This piece bolts an 86 mm stepper motor to its machine and carries the front bearing. Measure from the shaft axis and flange face, rearward positive.

- Machine: NEMA 34, 86 square; pilot 73.02 × 2 high; four M5 on a 69.6 square, heads behind the flange. A 14 mm shaft passes forward.
- Bearing: 35 × 11, front face at 1.5, sliding fit. Keep clear of its inner ring, 21.4 across; its shields lie back.
- Stator: front face at 20, 85.5 square, honed bore 52, to be centred for a 0.1 air gap. The rotor turns in that bore and starts at 22.5. The stator's winding reaches forward to 8, an octagon 77 across flats with a 54.8 bore.
- Four M3 × 70 clamping screws, heads 5.6 × 2.4, at (−24.5, 38.3) and each quarter turn, seen from the rear. Heads stay below the flange face; the far thread starts at 62. The winding runs on rectified mains, and these screws earth this piece.

Loads: 316 N across the bearing, 160 N forward, 3.5 N m. Dust and splashes; 6,000 a year.

Bearing seat, pilot and stator register must share one axis, while the rest is a ribbed shell. So I die-cast it in A380, paint it, and then turn those faces; the flange face ends up bare and flat.

The stator is centred in its honed bore, because that bore is one side of the air gap. Eight ribs, 5 mm wide, run out from a 42 mm hub. Their tips are turned to 51.97 and enter the bore by 1.5, inside the winding and 1 mm short of the rotor.

The bearing's outer ring rests on a floor with a 28 mm relief, which keeps the inner ring free. Under the outer ring 2.5 mm of metal remains: 160 N over π × 35 × 2.5 is 0.6 MPa.

Behind the 10 mm flange the corners are scooped to a 6 mm radius about each M5 hole, which clears an 8.5 mm head. The clamping screws' seats lie 3 deep, so their heads stay 0.6 below the face and 11 mm of screw reaches the far thread. These seats too are cut after painting, since their bare metal earths the bell.

The model, in CadQuery:

```python
"""Front bell."""

import math
import cadquery as cq

STOCK = 0.5  # left on cast faces that are machined
DRAFT_OUT = 1.5  # outer faces
DRAFT_IN = 2  # faces that shrink onto the die
CAST_FILLET = 1
ROOT_FILLET = 0.8
LEAD_IN = 0.4  # chamfer on seats and spigots
CLEAR = {3: 3.4, 4: 4.5}
FLANGE_W, FLANGE_T, FLANGE_R = 86, 10, 5
MOUNT_SQUARE, MOUNT_D, MOUNT_SINK = 69.6, 5.5, 6.3
PILOT_D, PILOT_H = 73.02, 2
DISH_D, DISH_FLOOR_D, DISH_DEEP = 55, 52, 1
SHAFT_HOLE_D = 17
TIE_AT = (-24.5, 38.3)  # one of four tie screws, seen from the rear
TIE_NOTCH_W, TIE_NOTCH_DEEP = 9, 2.7
TIE_SEAT_D, TIE_SEAT_DEEP = 6, 3  # bare under the heads, which earth the front bell
SCOOP_R, SCOOP_EDGE_R = 6, 2.5  # room for the mounting bolts, about their holes
FRONT_BELL_L = 20
BELL_WALL, TIE_BOSS_D = 3.2, 8
FRONT_FLOOR, FRONT_WELL_D, FRONT_WELL = 6, 70, 2  # floors behind the flange and behind the pilot
HUB_D, RIB_W = 42, 5  # one rib under each pole
REGISTER_H, REGISTER_PLAY = 1.5, 0.03  # the ribs' tips enter the stator's bore
FRONT_HUB_TOP = FRONT_BELL_L + REGISTER_H
RELIEF_D = 28  # clears the bearings' inner rings
BEARING_D = 35
FRONT_BEARING_Y = 1.5
POLES = 8
BORE_D = 52


def both_sides(x, y):
    return [(-x, y), (x, y)]


def four_corners(x, y):
    return both_sides(x, -y) + both_sides(x, y)


def quarter_turns(x, y):
    return [(x, y), (-y, x), (-x, -y), (y, -x)]


MOUNT_HOLES = four_corners(MOUNT_SQUARE / 2, MOUNT_SQUARE / 2)
TIE_HOLES = quarter_turns(*TIE_AT)


def sharp_corners(face):
    """The vertices at which two edges of a flat face meet at an angle."""
    ends = [(e.positionAt(t), e.tangentAt(t)) for e in face.Edges() for t in (0, 1)]

    def ways(v):
        return [way for at, way in ends if (at - v.Center()).Length < 1e-4]

    return [v for v in face.Vertices() if abs(ways(v)[0].dot(ways(v)[1])) < 0.99]


def rounded(face, radius):
    """A flat face with its sharp corners filleted."""
    return face.fillet2D(radius, sharp_corners(face))


def rectangle(width, height):
    return cq.Face.makeFromWires(cq.Workplane("XY").rect(width, height).val())


def disc(d, x=0, y=0):
    return cq.Face.makeFromWires(cq.Wire.makeCircle(d / 2, cq.Vector(x, y, 0), cq.Vector(0, 0, 1)))


def drafted(outline, start, end, angle):
    """A prism from z = start to z = end whose sides lean in by the angle.

    The outline is a function that gives the section for an inset.
    """
    lean = abs(end - start) * math.tan(math.radians(angle))
    sections = [
        outline(inset).outerWire().translate(cq.Vector(0, 0, z))
        for inset, z in ((0, start), (lean, end))
    ]
    return cq.Workplane(obj=cq.Solid.makeLoft(sections, True))


def turned(profile):
    """A body of revolution about z, from points (radius, z)."""
    return cq.Workplane("XZ").polyline(profile).close().revolve(360, (0, 0, 0), (0, 1, 0))


def boss(d, tip, foot, angle=DRAFT_IN):
    """A round boss or core pin, d across at its tip and wider toward its foot."""
    lean = abs(foot - tip) * math.tan(math.radians(angle))
    return turned([(0, tip), (d / 2, tip), (d / 2 + lean, foot), (0, foot)])


def cored_round(d, mouth, floor, angle=DRAFT_IN):
    """The room of a round pocket, with draft and a rounded floor."""
    lean = (mouth - floor) * math.tan(math.radians(angle))
    room = turned([(0, mouth), (d / 2, mouth), (d / 2 - lean, floor), (0, floor)])
    return room.faces("<Z").edges().fillet(CAST_FILLET)


def flange_outline(inset):
    return rounded(rectangle(FLANGE_W - 2 * inset, FLANGE_W - 2 * inset), FLANGE_R - inset)


def notch_outline(inset):
    width = TIE_NOTCH_W + 0.2 - 2 * inset
    slot = cq.Workplane("XY", origin=(TIE_AT[0], TIE_AT[1] + TIE_NOTCH_W, 0)).slot2D(2 * TIE_NOTCH_W + width, width, 90)
    return cq.Face.makeFromWires(slot.val())


def scooped_square(inset):
    """The square of bell and stator, scooped at the corners for the mounting bolts."""
    half, scoop = FLANGE_W / 2 - inset, SCOOP_R + inset
    e = MOUNT_SQUARE / 2 - scoop
    points = [
        (half, -e), (half, e), (e, e),
        (e, half), (-e, half), (-e, e),
        (-half, e), (-half, -e), (-e, -e),
        (-e, -half), (e, -half), (e, -e),
    ]
    face = cq.Face.makeFromWires(cq.Wire.makePolygon([cq.Vector(x, y, 0) for x, y in points], close=True))
    return face.fillet2D(scoop, [v for v in face.Vertices() if max(abs(v.X), abs(v.Y)) < half - 0.01])


def motor_outline(inset):
    return rounded(scooped_square(inset), SCOOP_EDGE_R - inset)


def bell_room_outline(inset):
    """Inside of the bell, with a boss for each tie screw."""
    bosses = [disc(TIE_BOSS_D + 2 * inset, x, y) for x, y in TIE_HOLES]
    room = scooped_square(BELL_WALL + inset).cut(*bosses).clean().Faces()[0]
    return rounded(room, SCOOP_EDGE_R - inset)


def ribbed_hub(tip, foot):
    """A bell's hub with eight ribs, whose tips are turned to centre the stator."""
    lean = abs(foot - tip) * math.tan(math.radians(DRAFT_IN))

    def outline(inset):
        grow = lean - inset
        rib = rounded(rectangle(BORE_D + 2 * (STOCK + grow), RIB_W + 2 * grow), CAST_FILLET + grow)
        ribs = [
            rib.rotate(cq.Vector(0, 0, 0), cq.Vector(0, 0, 1), 360 / POLES * k)
            for k in range(POLES // 2)
        ]
        root = disc(HUB_D + 2 * grow).fuse(*ribs).clean().Faces()[0]
        return rounded(root, CAST_FILLET + inset)

    return drafted(outline, foot, tip, DRAFT_IN)


def root_edges(casting, floor):
    """The edges in which hubs, pads and bosses stand on a casting's floor."""
    face = [f for f in casting.faces("|Z").vals() if abs(f.Center().z - floor) < 0.01 and f.innerWires()][0]
    return [edge for rim in face.innerWires() for edge in rim.Edges()]


def register_cut(face):
    """What is turned off a bell's open end: the joint face and the register."""
    r, tip = (BORE_D - REGISTER_PLAY) / 2, face + REGISTER_H
    return turned([(r, face), (FLANGE_W, face), (FLANGE_W, tip + 1), (r - LEAD_IN, tip + 1), (r - LEAD_IN, tip), (r, tip - LEAD_IN)])


def front_bell_casting():
    top = FRONT_BELL_L + STOCK
    bell = (
        drafted(flange_outline, FLANGE_T, -STOCK, DRAFT_OUT)
        .union(drafted(motor_outline, FLANGE_T, top, DRAFT_OUT))
        .union(boss(PILOT_D + 2 * STOCK, -PILOT_H, 0))
        .cut(turned([(0, -PILOT_H), (DISH_D / 2, -PILOT_H), (DISH_FLOOR_D / 2, DISH_DEEP - PILOT_H), (0, DISH_DEEP - PILOT_H)]))
    )
    notch = drafted(notch_outline, -STOCK, TIE_NOTCH_DEEP, 2 * DRAFT_IN)
    for k in range(4):
        bell = bell.cut(notch.rotate((0, 0, 0), (0, 0, 1), 90 * k))
    room = drafted(bell_room_outline, top, FRONT_FLOOR, DRAFT_IN).faces("<Z").edges().fillet(CAST_FILLET)
    bell = (
        bell.cut(room)
        .cut(cored_round(FRONT_WELL_D, FRONT_FLOOR, FRONT_WELL, 2 * DRAFT_IN))
        .union(ribbed_hub(FRONT_HUB_TOP, FRONT_WELL))
    )
    bell = bell.newObject(root_edges(bell, FRONT_WELL)).fillet(ROOT_FILLET)
    pin = boss(MOUNT_D - 3 * STOCK, FLANGE_T, -STOCK)
    for x, y in MOUNT_HOLES:
        bell = bell.cut(pin.translate((x, y, 0)))
    return (
        bell.cut(cored_round(BEARING_D - 2 * STOCK, FRONT_HUB_TOP, FRONT_BEARING_Y + STOCK))
        .cut(boss(RELIEF_D, FRONT_BEARING_Y - STOCK, FRONT_WELL, 10))
        .cut(boss(SHAFT_HOLE_D - 2 * STOCK, DISH_DEEP - PILOT_H, FRONT_WELL, 5))
    )


pilot, seat = PILOT_D / 2, BEARING_D / 2
bell = (
    front_bell_casting()
    .cut(turned([(pilot, 0), (FLANGE_W, 0), (FLANGE_W, -PILOT_H), (pilot - LEAD_IN / 2, -PILOT_H), (pilot, LEAD_IN / 2 - PILOT_H)]))  # flange face and pilot
    .cut(register_cut(FRONT_BELL_L))
    .cut(turned([(0, FRONT_BEARING_Y), (seat, FRONT_BEARING_Y), (seat, FRONT_HUB_TOP - LEAD_IN), (seat + LEAD_IN, FRONT_HUB_TOP), (0, FRONT_HUB_TOP)]))  # bearing seat, H7
)
bell = (
    bell.copyWorkplane(cq.Workplane("XY", origin=(0, 0, FRONT_HUB_TOP)))
    .pushPoints([(0, 0)])
    .hole(SHAFT_HOLE_D)
    .pushPoints(TIE_HOLES)
    .hole(CLEAR[3])
    .pushPoints(MOUNT_HOLES)
    .hole(MOUNT_D)
)
bell = bell.cut(cq.Workplane("XY").pushPoints(TIE_HOLES).circle(TIE_SEAT_D / 2).extrude(TIE_SEAT_DEEP))
sink_deep = (MOUNT_SINK - MOUNT_D) / 2
sink = turned([(0, 0), (MOUNT_SINK / 2, 0), (MOUNT_D / 2, sink_deep), (0, sink_deep)])
for x, y in MOUNT_HOLES:
    bell = bell.cut(sink.translate((x, y, 0)))

result = bell
```
